In a robot joint's last planetary stage, this part carries three planets and turns the output link. Datum: z = 0 at the rear face of the sun's pilot bearing, front positive; angles from one planet.

- Peak 25 N m, 694 N a planet pin, and 1,050 N sideways at the output.
- Pins: 4 mm, at radius 12, running forward out of the part.
- Planets: 16.7 across, with washers filling z −7.5 to 0. A steel plate at z −7.5 holds the pins' rear ends and takes M3 screws at radius 12, at 60°, 180° and 300°.
- Sun: 9.3 across, on the axis; its pilot bearing is 13 × 5.
- Two bearings of bore 30, a pack 8.3 long from z 0.83, clamped by a 1.7 thick flange.
- Flange screws: three M3 on a 25.4 circle from 90°. Link screws: three M4 at radius 12 from 60°, 9 deep from the flange's face.
- A 2.02 sensor shaft is pressed in on the axis from behind.
- Room: 35 across at z 0 to 0.8, 39 behind it.
- Grease must not escape forward. 1,500 a year.

Pins, threads and bearing journal crowd a 30 mm circle, so the part needs a strong light alloy: 7075, turned off the bar and then milled.

The journal is 29.99 and ends at z 9.10, which is 0.03 short of the bearing pack, so the flange clamps the rings and not the carrier. The pin holes leave 15 − 12 − 2 = 1.0 mm to the journal; the bearings' inner rings back that wall. They are reamed to 3.99 for a light press, because more would swell the journal.

Behind z = 0 the body is 32 across. Three pockets of 17.5 clear the planets by 0.4 and leave three posts between them, with M3 threads for the plate. A 14 mm bore clears the sun.

The M4 holes have flat bottoms 8.4 deep and end 1.45 short of the posts' screw holes, so no grease gets through. The pilot bearing sits in a 12.99 seat with a relief ahead of its inner ring, and the sensor shaft's 2 mm hole runs on through the web.

CAD program (FreeCAD, mm):

```python
"""Output carrier."""

import FreeCAD as App
import Part
from FreeCAD import Vector


class Tapped:
    def __init__(self, d, pitch, thread, drilled, flat_bottom=False):
        self.d, self.pitch, self.thread, self.drilled, self.flat_bottom = d, pitch, thread, drilled, flat_bottom


class Bearing:
    def __init__(self, bore, d, width, inner_land, outer_land):
        self.bore, self.d, self.width, self.inner_land, self.outer_land = bore, d, width, inner_land, outer_land


LEAD_IN = 0.3
BREAK = 0.15
LIGHT_PRESS = 0.01  # where more would swell a bearing's journal or take a small bearing's play
SEAT_GRIP, BEARING_SLIDE = 0.012, 0.01  # N7 in aluminium; g6 on a shaft, G6 in a bore
END_PLAY = 0.1
FLANGE_D = 32
FLANGE_T = 1.7
PIN_D = 4
OUTPUT_PCD = 24
OUTPUT_M4_START = 60
FLANGE_SCREW_PCD, FLANGE_SCREW_START, FLANGE_M3 = 25.4, 90, Tapped(3, 0.5, 5, 6)
MODULE = 0.5
SUN_TEETH, PLANET_TEETH = 16, 32
ORBIT = MODULE * (SUN_TEETH + PLANET_TEETH) / 2
SECOND_FACE = 7
SHIM_T = 0.2
POST_H = SECOND_FACE + 2 * SHIM_T + END_PLAY
POCKET_D = 17.5
CARRIER_BORE = 14
POST_START = 60
RETAINER_T = 0.8
OUTPUT_BEARING = Bearing(30, 37, 4, 32.2, 34.8)  # 6706
PILOT_BEARING = Bearing(6, 13, 5, 8.2, 11)  # 686
INNER_SHIM_T, PRELOAD, NIP = 0.3, 0.06, 0.03
CARRIER_SHOULDER = RETAINER_T + PRELOAD / 2
CARRIER_L = CARRIER_SHOULDER + 2 * OUTPUT_BEARING.width + INNER_SHIM_T - NIP
RETURN_END_D = 2

ORIGIN, X_AXIS, Z_AXIS = Vector(0, 0, 0), Vector(1, 0, 0), Vector(0, 0, 1)


def half_section(*corners):
    """Corners (diameter, z) or (diameter, z, chamfer) of a turned piece, as points (radius, z)."""
    spots, points = [Vector(c[0] / 2, c[1], 0) for c in corners], []
    for k, (corner, spot) in enumerate(zip(corners, spots)):
        neighbours = (spots[k - 1], spots[(k + 1) % len(spots)])
        points += [spot + (n - spot).normalize() * corner[2] for n in neighbours] if len(corner) > 2 else [spot]
    return [(round(p.x, 4), round(p.y, 4)) for p in points]


def turned(section):
    """A half section, revolved about z."""
    points = [Vector(r, 0, z) for r, z in section]
    face = Part.Face(Part.makePolygon(points + points[:1]))
    return face.revolve(ORIGIN, Z_AXIS, 360)


def drilled_hole(*steps, mouth=0, point=True):
    """Down from z = 0: steps of (diameter, depth), a chamfered mouth, and the drill's point."""
    (first_d, _), (last_d, depth) = steps[0], steps[-1]
    top = max(mouth - first_d, 0) / 2
    section = [(0, 0), (mouth / 2, 0)] if top else [(0, 0)]
    for d, bottom in steps:
        section += [(d / 2, -top), (d / 2, -bottom)]
        top = bottom
    return turned(section + [(0, -depth - 0.3 * last_d * point)])


def tapped_hole(hole):
    return drilled_hole((hole.d, hole.thread), (hole.d - hole.pitch, hole.drilled), mouth=hole.d + 0.2, point=not hole.flat_bottom)


def polar(shape, radius, start=0):
    """Three copies of a shape, evenly spaced about z."""
    return [shape.translated(Vector(radius, 0, 0)).rotated(ORIGIN, Z_AXIS, start + 120 * k) for k in range(3)]


def from_behind(hole):
    """A hole that enters from behind."""
    return hole.rotated(ORIGIN, X_AXIS, 180)


CARRIER_WEB = PILOT_BEARING.width + 0.4
CARRIER_M4 = Tapped(4, 0.7, 9 - FLANGE_T, 8.4, True)  # 9 deep from the flange's face; blind, to keep the grease in
JOURNAL_D = OUTPUT_BEARING.bore - BEARING_SLIDE
PIN_SEAT_D = PIN_D - LIGHT_PRESS
CARRIER_SECTION = half_section(
    (CARRIER_BORE, -POST_H, BREAK), (FLANGE_D, -POST_H, LEAD_IN), (FLANGE_D, CARRIER_SHOULDER), (JOURNAL_D, CARRIER_SHOULDER),
    (JOURNAL_D, CARRIER_L, LEAD_IN), (RETURN_END_D, CARRIER_L), (RETURN_END_D, CARRIER_WEB, BREAK),
    (PILOT_BEARING.outer_land, CARRIER_WEB), (PILOT_BEARING.outer_land, PILOT_BEARING.width), (PILOT_BEARING.d - SEAT_GRIP, PILOT_BEARING.width),
    (PILOT_BEARING.d - SEAT_GRIP, 0, LEAD_IN), (CARRIER_BORE, 0))

carrier = turned(CARRIER_SECTION)

# the planets' pockets leave three posts
pocket = Part.makeCylinder(POCKET_D / 2, POST_H, Vector(0, 0, -POST_H))
carrier = carrier.cut(polar(pocket, ORBIT)).removeSplitter()

pin_hole = from_behind(drilled_hole((PIN_SEAT_D, CARRIER_L), mouth=PIN_D + LEAD_IN))
post_hole = from_behind(tapped_hole(FLANGE_M3)).translated(Vector(0, 0, -POST_H))
output_hole = tapped_hole(CARRIER_M4).translated(Vector(0, 0, CARRIER_L))
flange_hole = tapped_hole(FLANGE_M3).translated(Vector(0, 0, CARRIER_L))

holes = polar(pin_hole, ORBIT)
holes += polar(post_hole, ORBIT, POST_START)
holes += polar(output_hole, OUTPUT_PCD / 2, OUTPUT_M4_START)
holes += polar(flange_hole, FLANGE_SCREW_PCD / 2, FLANGE_SCREW_START)
carrier = carrier.cut(holes).removeSplitter()

result = carrier
Part.show(result)
```
